This gear turns the horn of a model-aircraft servo and also its position sensor. Heights are from the top of the loose gear below it.

- Driver: 8 teeth, module 0.3 mm, 25°, shift +0.2, at 4.22 mm centres including 0.02 mm for backlash, up to 2.59 mm. Reduce 2.5 : 1.
- Sensor shaft: 0.98 mm, tip at 2.29 mm, with 0.2 mm of end play each way and a flat 0.3 mm from the axis over its last 1.2 mm, which faces the driver at mid-travel. No slip allowed.
- Case: 3.93 mm bearing bore from 2.63 to 3.79 mm, in a collar of 2.35 mm radius; room radius 3.42 mm, ceiling at 3.34 mm.
- Stops: two ribs reach down to 2.69 mm. Their faces lie 72° either side of the driver's direction; allow ±90° of travel.
- Horn: 3.8 mm, 20-tooth spline above 4.2 mm, with a 1.7 mm thread-forming screw.
- Stall: 59 mN·m.
- Quantity: 100,000 yearly.

Wheel, journal, spline and stop are one acetal moulding, so no joint lies between the teeth and the horn. The wheel has 20 teeth and a 2.55 mm face: 59 mN·m on its 3 mm pitch radius is 20 N, about 58 MPa at the root with a form factor of 0.45.

A 3.9 mm journal runs in the case with 0.03 mm of play. The wheel's upper face stops against the collar when the horn is pulled.

The stop lug is 36° wide, so its flat flanks reach the ribs at exactly ±90°. It stands opposite the driver, where the teeth never mesh, and overlaps the ribs by 0.57 mm.

From below, a 0.96 mm bore grips the sensor's shaft. Its inner end has a matching flat, and its floor sets the height. From above, a 1.3 mm pilot, 3.9 mm deep, takes the horn screw; 0.5 mm of solid plastic separates the two holes.

CAD program (CadQuery, mm):

```python
"""Output gear, spline up. Z = 0 is its underside, 0.04 mm above the loose gear below it, and the driver lies toward +X.

The constants' heights are from the bottom of the servo. Wheels and pinions are numbered from the motor; pinion 4 is the driver.
"""

import cadquery as cq
from math import acos, cos, degrees, pi, radians, sin, sqrt, tan

TURRET_TOP = 18.7
PLAY = 0.02
PRESS = 0.02
LEAD_IN = 0.1
DECK_TOP = 11.15
TURRET_ROOF = 0.45
CEILING = TURRET_TOP - TURRET_ROOF

PRESSURE_ANGLE = 25
OUTPUT_WHEEL = (20, 0.3, -0.2, 0.85, 0.8)  # count, module, shift, tip, foot
FACE_2 = 0.75
FACE_3 = 0.8
FACE_4 = 1.35
OUTPUT_FACE = 2.55
DECK_GAP, LAYER_GAP, TIP_GAP = 0.15, 0.25, 0.1  # overlapping wheels stay apart with all end float and tilt taken up

LEVEL_1 = DECK_TOP + DECK_GAP  # under wheel 2 and pinion 1
LEVEL_2 = LEVEL_1 + FACE_2 + LAYER_GAP  # under wheels 1 and 3
LEVEL_3 = LEVEL_2 + FACE_3 + LAYER_GAP  # under wheel 4
LEVEL_4 = LEVEL_3 + FACE_4 + LAYER_GAP  # under the output wheel
SHAFT_BORE = 1
POT_SHAFT_D = SHAFT_BORE - PLAY
JOURNAL_D, JOURNAL_TOP, SPLINE_D, SPLINE_TOP, SPLINE_NOSE = 3.9, 19.1, 3.8, 21.6, 0.7
COLLAR_R = 2.35
SPLINE_TEETH, SPLINE_DEPTH, SPLINE_ROOT_W, SPLINE_FLARE = 20, 0.15, 0.12, 0.68  # takes the 3.8 mm, 20-tooth horn of this class
HORN_PILOT, HORN_PILOT_DEPTH = 1.3, 3.9  # takes two diameters of a 1.7 mm thread-forming horn screw
LUG_ANGLE = 36
LUG_R = 3.3
LUG_GAP = 0.08
POT_SHAFT_TOP = 17.2
POT_KEY_FLAT = 0.3
POT_KEY_L = 1.2


def polar(radius, angle):
    return radius * cos(radians(angle)), radius * sin(radians(angle))


def sector(inner_r, outer_r, middle, angle):
    """A piece of a ring, centred on the direction middle."""
    start, end = middle - angle / 2, middle + angle / 2
    return (
        cq.Workplane("XY")
        .moveTo(*polar(inner_r, start))
        .lineTo(*polar(outer_r, start))
        .threePointArc(polar(outer_r, middle), polar(outer_r, end))
        .lineTo(*polar(inner_r, end))
        .threePointArc(polar(inner_r, middle), polar(inner_r, start))
        .close()
    )


def flatted(diameter, flat):
    """A circle with a flat on its +X side."""
    radius = diameter / 2
    half_flat = sqrt(radius**2 - flat**2)
    return cq.Workplane("XY").moveTo(flat, -half_flat).threePointArc((-radius, 0), (flat, half_flat)).close()


def toothed(teeth, tooth_at):
    """An involute spur outline with full round roots, and a tooth centred on the angle tooth_at."""
    count, module, shift, tip, foot = teeth
    pressure, pitch_r = radians(PRESSURE_ANGLE), module * count / 2
    base_r, foot_r, tip_r = pitch_r * cos(pressure), pitch_r - module * foot, pitch_r + module * tip

    def roll(radius):
        return acos(min(base_r / radius, 1))

    def half_angle(radius):
        return degrees((pi / 2 + 2 * shift * tan(pressure)) / count + tan(pressure) - pressure - tan(roll(radius)) + roll(radius))

    half_gap = radians(180 / count - half_angle(foot_r))
    lean = half_gap + roll(foot_r)
    root_r = foot_r * (cos(half_gap) - sin(half_gap) * (1 - sin(lean)) / cos(lean))
    radii = [foot_r + (tip_r - foot_r) * k / 5 for k in range(6)]
    outline = cq.Workplane("XY").moveTo(*polar(foot_r, tooth_at - half_angle(foot_r)))
    for k in range(count):
        middle = tooth_at + k * 360 / count
        rising = [polar(r, middle - half_angle(r)) for r in radii]
        falling = [polar(r, middle + half_angle(r)) for r in reversed(radii)]
        outline = (
            outline.spline(rising[1:], includeCurrent=True)
            .threePointArc(polar(tip_r, middle), falling[0])
            .spline(falling[1:], includeCurrent=True)
            .threePointArc(polar(root_r, middle + 180 / count), polar(foot_r, middle + 360 / count - half_angle(foot_r)))
        )
    return outline.close()


def bore(diameter, depth):
    """A hole with a lead-in at its mouth, which is z = 0; a negative depth goes down."""
    radius, inward = diameter / 2, 1 if depth > 0 else -1
    return (
        cq.Workplane("XZ")
        .polyline([(0, 0), (radius + LEAD_IN, 0), (radius, inward * LEAD_IN), (radius, depth), (0, depth)])
        .close()
        .revolve(360, (0, 0), (0, 1))
    )


journal, top, seat = JOURNAL_TOP - LEVEL_4, SPLINE_TOP - LEVEL_4, POT_SHAFT_TOP - LEVEL_4

# Spline with its rounded nose
gear = cq.Workplane("XY").circle(SPLINE_D / 2).extrude(top).faces(">Z").edges().fillet(SPLINE_NOSE)
groove = (
    cq.Workplane("XY")
    .polyline([
        (-SPLINE_DEPTH, -SPLINE_ROOT_W / 2),
        (SPLINE_DEPTH, -SPLINE_FLARE / 2),
        (SPLINE_DEPTH, SPLINE_FLARE / 2),
        (-SPLINE_DEPTH, SPLINE_ROOT_W / 2),
    ])
    .close()
    .extrude(top - journal)
    .val()
)
grooves = (
    cq.Workplane("XY", origin=(0, 0, journal))
    .polarArray(SPLINE_D / 2, 0, 360, SPLINE_TEETH)
    .eachpoint(lambda loc: groove.moved(loc), True)
)
gear = gear.cut(grooves)

# Journal and wheel
gear = gear.union(cq.Workplane("XY").circle(JOURNAL_D / 2).extrude(journal))
gear = gear.union(toothed(OUTPUT_WHEEL, 0).extrude(OUTPUT_FACE))

# Stop lug with flat flanks, which fills two tooth gaps on the side that never meshes
gear = gear.union(sector(COLLAR_R + LUG_GAP, LUG_R, 180, LUG_ANGLE).extrude(CEILING - LUG_GAP - LEVEL_4))

# Pilot for the horn screw
gear = gear.cut(cq.Workplane("XY", origin=(0, 0, top)).circle(HORN_PILOT / 2).extrude(-HORN_PILOT_DEPTH))

# Bore for the potentiometer's shaft: round where it bends, then keyed; the shaft's tip seats on its floor
gear = gear.cut(bore(POT_SHAFT_D - PRESS, seat - POT_KEY_L + TIP_GAP))
gear = gear.cut(flatted(POT_SHAFT_D - PRESS, POT_KEY_FLAT).extrude(seat))

result = gear
```
